Please design the cover that closes a robot's sealed hull and carries the equipment tub above it. We need 250 a year. Datum: midway between the axles, on the hull's rim, z up.

- Hull: flange 378 × 151 mm, corners 13.5, centred at x = −4.5; opening 358 × 131. Twelve M3 inserts at x = −166.5, −85.5, −4.5, 76.5 and 157.5, y = ±72, and at (−190, 0) and (181, 0). A foam gasket 3 mm wide lies just inside the flange, squeezed to 2 mm with its top flush with the rim. Inside the hull, a fan and its bracket stand 2 mm above the rim, from x = −19 to −7 and y = −22 to 22.
- Tub: its 3 mm floor rests at z = 7. It is 365 × 145 mm, centred at x = −5, and overhangs the cover screws, whose heads are 3 mm high. The tub's walls stand round its edge and bring down nearly all the load. M4 screws reach 5.5 mm below the floor's underside at x = −164 and −24, y = ±48, and x = 44 and 114, y = ±59, each with a 10 × 1.5 O-ring. Its floor opening is 44.5 × 60.5 at x = 10, ringed by a 2 mm foam gasket 5 mm wide. A sprue stub hangs at x = −25.
- Cables and two fingers pass through that opening.

Load: 540 N down and 31 N m in braking. The joint must be IP67.

The cover has to be a lid, a seal and a floor for 540 N. I mould it in polycarbonate, which is tough, in a tool that simply opens and shuts.

The top is 3 mm thick and the flange 3.5 mm. Cross ribs 4 mm deep run under each row of tub screws, with one more at x = −94, to stiffen the top. They are too shallow to carry 540 N in mid-span, and needn't: the tub's walls bring it down at the cover's edge, so the load goes to the hull's walls. Each tub screw gets a 9 mm boss with a heat-set M4 insert, and an O-ring groove 1.2 mm deep round it.

A lip 2.5 mm deep reaches past the gasket into the hull's opening, with about 0.6 mm a side, and centres the cover. Round the cable way, a 44 × 60 mm collar stands 5 mm above the top: it locates the tub and keeps stray water out of the hole. The gasket beside it sits in a 1.35 mm recess, which squeezes its 2 mm foam by a third. A dimple 8 mm across and 0.8 mm deep clears the sprue stub, so the tub seats flat.

CAD program (CadQuery, mm):

```python
"""Hull cover."""

import math
import cadquery as cq

SIDES = (1, -1)  # left, right
CLEAR = {3: 3.4, 4: 4.5, 8: 9, 10: 11}  # clearance holes
LARGE_INSERT_HOLE = (2.5, 8)
DRAFT, BORE_DRAFT = 1, 0.6
ORING_CORD = 1.5
ORING_GROOVE_W = 2.2
ORING_GROOVE_DEPTH = 1.2
WALL = 3
HULL_X = -4.5
HULL_L = 363
HULL_W = 136
HULL_REAR, HULL_FRONT = HULL_X - HULL_L / 2, HULL_X + HULL_L / 2
FLANGE_L = HULL_L + 15
FLANGE_W = HULL_W + 15
FLANGE_CORNER = 13.5
PORT_REBATE = 1.35
COVER_SCREWS = [(HULL_X + 81 * k, s * (HULL_W / 2 + 4)) for k in range(-2, 3) for s in SIDES] + [(HULL_REAR - 4, 0), (HULL_FRONT + 4, 0)]
PORT_X, PORT_L, PORT_W = 10, 40, 56  # cable way up into the tub, wide enough for two fingers
TUB_SCREW_ROWS, TUB_ORING_BORE = {-164: 48, -24: 48, 44: 59, 114: 59}, 10  # x: y; the front pairs stand wider apart
TUB_SCREWS = [(x, s * y) for x, y in TUB_SCREW_ROWS.items() for s in SIDES]
TUB_GATE_X, GATE_RELIEF_D, GATE_RELIEF = -25, 8, 0.8  # the stub of the tub's sprue stands in a dimple of the cover
COVER_H, COVER_FLANGE, COVER_LIP, COVER_RIBS, COVER_RIB_Y = 7, 3.5, 2.5, (*TUB_SCREW_ROWS, -94), 63.5


def slab(length, width, corner, z, height, taper=0, x=0):
    """A rounded block that narrows by taper away from z."""
    plane = cq.Plane(origin=(x, 0, z), xDir=(1, 0, 0), normal=(0, 0, math.copysign(1, height)))
    return (
        cq.Workplane(plane)
        .sketch()
        .rect(length, width)
        .vertices()
        .fillet(corner)
        .finalize()
        .extrude(abs(height), taper=taper)
    )


def peg(d, height, taper=DRAFT):
    """A drafted boss or core pin, d across at z = 0."""
    tip = d / 2 - abs(height) * math.tan(math.radians(taper))
    return (
        cq.Workplane("XZ")
        .polyline([(0, 0), (d / 2, 0), (tip, height), (0, height)])
        .close()
        .revolve(360, (0, 0, 0), (0, 1, 0))
    )


def rib(x, half_length, z, depth, root):
    """A drafted rib across the cover, hanging down from z."""
    plane = cq.Plane(origin=(x, 0, z), xDir=(1, 0, 0), normal=(0, 0, -1))
    return cq.Workplane(plane).slot2D(2 * half_length + root, root, 90).extrude(depth, taper=BORE_DRAFT)


def cover_room():
    return slab(HULL_L - 9.5, HULL_W - 9.5, 2, -COVER_LIP, COVER_LIP + COVER_H - WALL, 2, HULL_X)


def make_hull_cover():
    ceiling = COVER_H - WALL
    top = cq.Workplane("XY", origin=(0, 0, COVER_H))
    cover = (
        slab(FLANGE_L, FLANGE_W, FLANGE_CORNER, 0, COVER_FLANGE, 2, HULL_X)
        .union(slab(HULL_L - 2, HULL_W - 1, 5, COVER_FLANGE, COVER_H - COVER_FLANGE, 3, HULL_X))
        .union(slab(HULL_L - 5.8, HULL_W - 5.8, 3.5, 0, -COVER_LIP, 5, HULL_X))  # lip that pilots in the hull
        .cut(cover_room())
    )
    for x in COVER_RIBS:
        cover = cover.union(rib(x, COVER_RIB_Y, ceiling, 4, 1.8))
    for x, y in TUB_SCREWS:
        cover = cover.union(peg(9, -7).translate((x, y, ceiling)))

    insert_radius, insert_depth = LARGE_INSERT_HOLE
    groove_middle = TUB_ORING_BORE + ORING_CORD
    cover = (
        cover.copyWorkplane(top)
        .pushPoints(TUB_SCREWS)
        .circle(insert_radius)
        .cutBlind(-insert_depth)
        .copyWorkplane(top)
        .pushPoints(TUB_SCREWS)
        .circle((groove_middle + ORING_GROOVE_W) / 2)
        .circle((groove_middle - ORING_GROOVE_W) / 2)
        .cutBlind(-ORING_GROOVE_DEPTH)
    )
    return (
        cover.cut(slab(PORT_L + 18, PORT_W + 18, 15, COVER_H, -PORT_REBATE, 3, PORT_X))  # gasket seat
        .cut(peg(GATE_RELIEF_D, -GATE_RELIEF, 3).translate((TUB_GATE_X, 0, COVER_H)))
        .union(slab(PORT_L + 4, PORT_W + 4, 8, ceiling, 2 * WALL + 2, 2, PORT_X))  # collar that locates the tub
        .cut(slab(PORT_L, PORT_W, 6, ceiling, 2 * WALL + 2, DRAFT, PORT_X))
        .copyWorkplane(cq.Workplane("XY"))
        .pushPoints(COVER_SCREWS)
        .circle(CLEAR[3] / 2)
        .cutBlind(COVER_FLANGE)
    )


result = make_hull_cover()
```
